- Closes the underside of a robot's base, so that fingers and dropped screws stay away from a motor and live 200 V wiring.
- Datum: base centre on the bench, z up.
- The opening is Ø130. Round it lies a milled seat of Ø152 at z 8, facing down, with four M4 threads at x ±28, y ±64.5.
- Nothing may touch the bench at z 0; wires begin at z 12.
- It must stand a 50 N push from below while the arm is carried, and come off for service.
- Dry indoor air; 500 a year.

A flat disc does this job, so I laser-cut it from DC01 sheet and zinc-plate it; there is no tool to pay for.

At 1.5 mm thick, a 50 N push at the middle of the 130 mm opening bends it by about 0.55 x 50 x 65² / (210,000 x 1.5³) = 0.16 mm, far from the wires. The diameter is 151.2 mm, which leaves 0.4 mm all round in the seat.

Four 4.5 mm holes match the threads, with 3 mm of steel left to the rim. With button heads 2.2 mm high, plate and screws take 3.7 of the 8 mm, and the heads stay 4.3 mm off the bench.

The model, in FreeCAD:

```python
"""Bottom plate. Here z = 0 is its underside, which lies 6.5 above the bench."""

import FreeCAD as App
import Part
from FreeCAD import Vector

CLEAR = {2.5: 2.9, 3: 3.4, 4: 4.5, 5: 5.5, 8: 9}
HATCH_SEAT_D = 152
BOTTOM_T = 1.5


def corners(w, h, about=(0, 0)):
    return [(about[0] + i * w / 2, about[1] + j * h / 2) for i in (-1, 1) for j in (-1, 1)]


BOTTOM_SCREWS = corners(56, 129)

plate = Part.makeCylinder(HATCH_SEAT_D / 2 - 0.4, BOTTOM_T)
for x, y in BOTTOM_SCREWS:
    plate = plate.cut(Part.makeCylinder(CLEAR[4] / 2, BOTTOM_T + 2, Vector(x, y, -1)))

result = plate
Part.show(result)
```
